The bottom edge of a sheet panel above a server-aisle doorway has to be tied to the crossbar below it, and two such panels a frame make 1,200 pieces a year. Taking the middle of the span and the corner between the crossbar's top seat and the panel's back as datum, the crossbar offers M6 threads at 0 and ±450 mm, 18 mm behind the panel. The panel's M6 screws enter from outside at ±167 and ±501 mm, 19.5 mm above the seat. When the frame is pushed sideways, 765 N passes along this joint. Beyond 540 mm either side of the middle the crossbar's top must stay clear for a driver, and a second piece faces this one across the crossbar, so each may reach 40 mm inward.

All four panel screws and all three crossbar screws fit on one long angle, so the 765 N passes through a single piece: 255 N per crossbar screw and about 190 N per panel screw. Separate clips would each need their own screws.

It is 1,060 mm long, which takes in the outer panel screws at ±501 mm and stays 10 mm clear of the driver's space at each end. The leg on the crossbar is 30 mm, leaving a gap to the opposite piece, and the leg behind the panel is 34 mm.

DC01 sheet of 2 mm is stiff enough but too thin to tap for M6. Four 8.75 mm holes take self-clinching nuts, pressed in before powder coating. The blank is laser cut and bent once, with three 7 mm clearance holes to the crossbar.

CAD program (OpenSCAD, mm):

```openscad
/*
Horizontal bracket.

The origin is the corner between the crossbar's seat and the panel's back, at the middle of the span.
X points up, Y along the crossbar and Z inward from the panel: the leg lies on the crossbar, the foot stands behind the panel.
*/

$fn = 96;
eps = 0.01;

TUBE = 80;
GAUGE = [-22.5, 22.5];  // two rows of fixings on a tube's face
CLEAR = 7;  // M6
NUT_HEAD = 0.5;
CLINCH_HOLE = 8.75;
SEAT = TUBE / 2 + NUT_HEAD;  // what is screwed to a tube bears on its nuts' heads
CAP_PITCH = 334;
CAP_X = [for (i = [0:3]) (i - 1.5) * CAP_PITCH];
CAP_INSET = 19.5;  // from a bracket's back to its clinch nuts
RAIL_T = 2;
RAIL_LEG = 30;
RAIL_FOOT = 34;
SILL_L = 1060;
SILL_HOLES = [-450, 0, 450];
CORNER = 4;

function grid(xs, ys) = [for (x = xs, y = ys) [x, y]];

SILL_LEG_HOLES = grid(SILL_HOLES, [SEAT - GAUGE[1]]);
SILL_CLINCH = grid([CAP_INSET], CAP_X);
t = RAIL_T;
width = SILL_L;
leg = RAIL_LEG;
foot = RAIL_FOOT;
corner = CORNER;
leg_holes = SILL_LEG_HOLES;
foot_holes = SILL_CLINCH;
foot_d = CLINCH_HOLE;
leg_d = CLEAR;

// quarter arc about the centre of the bend, from the leg to the foot
function bend(r) = [
    for (i = [0:$fn / 4])
        let (a = 180 + i * 360 / $fn)
        [2 * t + r * cos(a), 2 * t + r * sin(a)]
];

module profile() {
    inner = bend(t);
    polygon(concat(
        bend(2 * t),
        [[foot, 0], [foot, t]],
        [for (i = [len(inner) - 1:-1:0]) inner[i]],
        [[t, leg], [0, leg]]
    ));
}

// flat outline of a flange, with its two free corners rounded
module flange(length) {
    hull() {
        translate([-eps, -width / 2])
            square([length - corner + eps, width]);
        for (side = [-1, 1])
            translate([length - corner, side * (width / 2 - corner)])
                circle(r = corner);
    }
}

module sheet() {
    intersection() {
        rotate([90, 0, 0])
            linear_extrude(width + 2 * eps, center = true)
                profile();
        translate([0, 0, -eps])
            linear_extrude(leg + 2 * eps)
                flange(foot);
        rotate([0, -90, 0])
            linear_extrude(2 * (foot + eps), center = true)
                flange(leg);
    }
}

module leg_cut() {
    for (p = leg_holes)
        translate([-eps, p[0], p[1]])
            rotate([0, 90, 0])
                cylinder(h = t + 2 * eps, d = leg_d);
}

module foot_cut() {
    for (p = foot_holes)
        translate([p[0], p[1], -eps])
            cylinder(h = t + 2 * eps, d = foot_d);
}

difference() {
    sheet();
    leg_cut();
    foot_cut();
}
```
